On each steered leg of an outdoor robot, this cover keeps rain and stones off the wheel motor; take x outward from the steering axis and z up from the axle. It seals on a flat leg face at x −25, 84 mm wide, rounded about the axle below and ending under a neck at z 148, with a 2 mm foam gasket to be squeezed to 1.3 and M3 threads at (y, z) (±27, 42), (±26, 112) and (0, −37.5). Inside are a 62 mm drive reaching x −105, whose brake release at y −21, z 21 needs a key from outside, and cables above it; as the leg steers ±90°, chassis parts come within 135 mm of the steering axis at z 60 and 85 mm at z 142, and 400 covers are needed a year.

At 400 a year a small mould pays, and ASA stands sun and weather. Walls are 2.5 mm with 1° of draft.

The cover is 83 mm deep at the barrel, enough for the motor and its encoder. It can't keep that depth to the top: 109 mm from the steering axis would strike parts that stand at 85. Above z 38 it therefore slopes back to x −53, which still leaves room for the cables.

The five screws sit in wells on 3 mm floors close to the leg, so short screws do and the cover isn't bent. The lowest well is a flute, open downward, so water runs out. Stops 1.3 mm high round the screws set the gasket's squeeze whatever the tightening.

A 10 mm hole in line with the brake release lets the key in and takes a rubber plug.

CAD program (CadQuery, mm):

```python
"""Leg cover. Drawn with its rim at x -25, on the leg's face; fitted, its stops touch that face and all of it stands GASKET_GAP further in, toward -x."""

import math
import cadquery as cq

WHEEL_D = 280
AXLE_Z = WHEEL_D / 2
CLEAR = {2.5: 2.9, 3: 3.4, 4: 4.5, 5: 5.5, 6: 6.6}
MOULD_DRAFT = 1
GASKET_GAP = 1.3
BOTH = (-1, 1)


def across(x):
    """A workplane across x that looks toward +x, with the piece's own y and z."""
    return cq.Workplane("YZ", origin=(x, 0, 0))


def inward(x):
    """A workplane across x that looks toward -x, with -y and z."""
    return cq.Workplane(cq.Plane(origin=(x, 0, 0), xDir=(0, -1, 0), normal=(-1, 0, 0)))


PLATE_Z = 312
LEG_TOP = -12
LEG_W = 84
LEG_IN = -25
NECK_T = 12
LEG_H = PLATE_Z + LEG_TOP - AXLE_Z
COVER_IN, COVER_KNEE, COVER_TOP_IN, COVER_TOP, COVER_WALL = -108, 38, -52, LEG_H - NECK_T - 0.5, 2.5
COVER_WELLS, COVER_FOOT, COVER_SEAT = [(s * y, z) for y, z in ((27, 42), (26, 112)) for s in BOTH], (0, -37.5), LEG_IN - 3
COVER_SCREWS = [*COVER_WELLS, COVER_FOOT]
COVER_TOP_EDGE = 4  # outside radius round the cover's top, under the neck; one wall less inside
RELEASE, RELEASE_HOLE = (-21, 21), 10  # y and z of the brake's hand release


def leg_cover_form(inset):
    top = COVER_TOP
    lean = inset * math.tan(math.atan2(COVER_TOP_IN - COVER_IN, top - COVER_KNEE) / 2)
    r = LEG_W / 2 - inset
    back, knee = COVER_IN + inset, COVER_KNEE - lean

    profile = (
        cq.Workplane("XZ")
        .polyline([(0, -LEG_W), (0, top), (COVER_TOP_IN + 1.15 * inset, top), (back, knee), (back, -LEG_W)])
        .close()
        .extrude(LEG_W, both=True)
        .edges("|Y")
        .edges(cq.selectors.NearestToPointSelector((back, 0, knee)))
        .fillet(40 - inset)
    )
    # the drafted leg outline runs past the back, which the side profile trims
    form = (
        inward(LEG_IN)
        .moveTo(-r, 0)
        .threePointArc((0, -r), (r, 0))
        .lineTo(r, top - inset)
        .lineTo(-r, top - inset)
        .close()
        .extrude(LEG_IN - COVER_IN + 1, taper=MOULD_DRAFT)
        .intersect(profile)
    )
    form = (
        form.edges()
        .filter(lambda e: e.BoundingBox().xmax < COVER_TOP_IN + 5 and (abs(e.Center().y) > 1 or e.Center().z < -1))
        .fillet(12 - inset)
    )
    return form.faces(">Z").edges("not >X").fillet(COVER_TOP_EDGE - inset)


def leg_cover_wells(x=COVER_SEAT, d=7):
    """The wells of the screws, from x inward; the one under the motor is a flute, open downward."""
    return (
        inward(x)
        .pushPoints(COVER_WELLS)
        .circle(d / 2)
        .extrude(-COVER_IN, taper=-MOULD_DRAFT)
        .pushPoints([(0, COVER_FOOT[1] - 6)])
        .slot2D(12 + d - 0.5, d - 0.5, 90)
        .extrude(-COVER_IN, taper=-MOULD_DRAFT)
    )


cavity = leg_cover_form(COVER_WALL).cut(leg_cover_wells(LEG_IN, 10.5))
stops = across(LEG_IN).pushPoints(COVER_WELLS).circle(8 / 2).extrude(GASKET_GAP)  # stops that set the gasket's squeeze
foot_stop = across(LEG_IN).pushPoints([COVER_FOOT]).circle(5.4 / 2).extrude(GASKET_GAP)
release = across(COVER_IN).pushPoints([RELEASE]).circle(RELEASE_HOLE / 2).extrude(COVER_WALL + 1)
screws = across(COVER_SEAT).pushPoints(COVER_SCREWS).circle(CLEAR[3] / 2).extrude(LEG_IN + GASKET_GAP - COVER_SEAT)

result = (
    leg_cover_form(0)
    .cut(cavity)
    .cut(leg_cover_wells())
    .union(stops)
    .union(foot_stop)
    .cut(release)
    .cut(screws)
)
```
